- Joins a harrow's upright jack tube to the short horizontal sleeve by which it hangs on the frame.
- Jack tube: 54 mm outside, vertical. Its axis is the datum.
- Sleeve: 57 mm outside, 3 mm wall, horizontal. Its axis meets the tube's at a right angle, and its end face stands 31 mm from the datum.
- Both neighbours are steel and are joined to this part for good.
- Load: 1,500 N vertically, through a cross bolt in the sleeve 19 mm from that end face.
- Outdoors, coated together with the tube.
- 1,000 a year.

A sleeve welded straight to the tube would need a saddle-shaped cut, or would touch only at its top and bottom. A folded channel gives the sleeve a flat and wraps the tube.

The sleeve's face is 31 mm from the axis and the tube's wall 27 mm, which leaves 4 mm for the web. So it is 4 mm S235, laser cut and folded twice with a 4 mm inside radius. Inside it is 54 mm wide, to fit the tube. The flanges are 35 mm deep and end 4 mm past the tube's centre, where a bead can run down each side.

At 76 mm high it leaves 9.5 mm above and below the sleeve for its weld. The load's moment about the tube's axis is 1,500 × (31 + 19) = 75 N m, about a 1,000 N couple over that height. At the folds the sleeve overhangs the flat by 5.5 mm a side, and the bead has to fill that gap.

The model, in CadQuery:

```python
"""Saddle. The sleeve's end face lies on z = 0; the jack tube's axis, the datum, runs along y at x = 0, z = 31."""

import cadquery as cq

THIN = 4
OUTER_D = 54
SADDLE_H = 76
w = OUTER_D + 2 * THIN
depth = OUTER_D / 2 + 2 * THIN
h = SADDLE_H

channel = (
    cq.Workplane("XY", origin=(0, 0, THIN))
    .box(w - 2 * THIN, h, depth - THIN, centered=(True, False, False))
    .edges("|Y and <Z")
    .fillet(THIN)
)

result = (
    cq.Workplane("XY")
    .box(w, h, depth, centered=(True, False, False))
    .edges("|Y and <Z")
    .fillet(2 * THIN)
    .cut(channel)
)
```
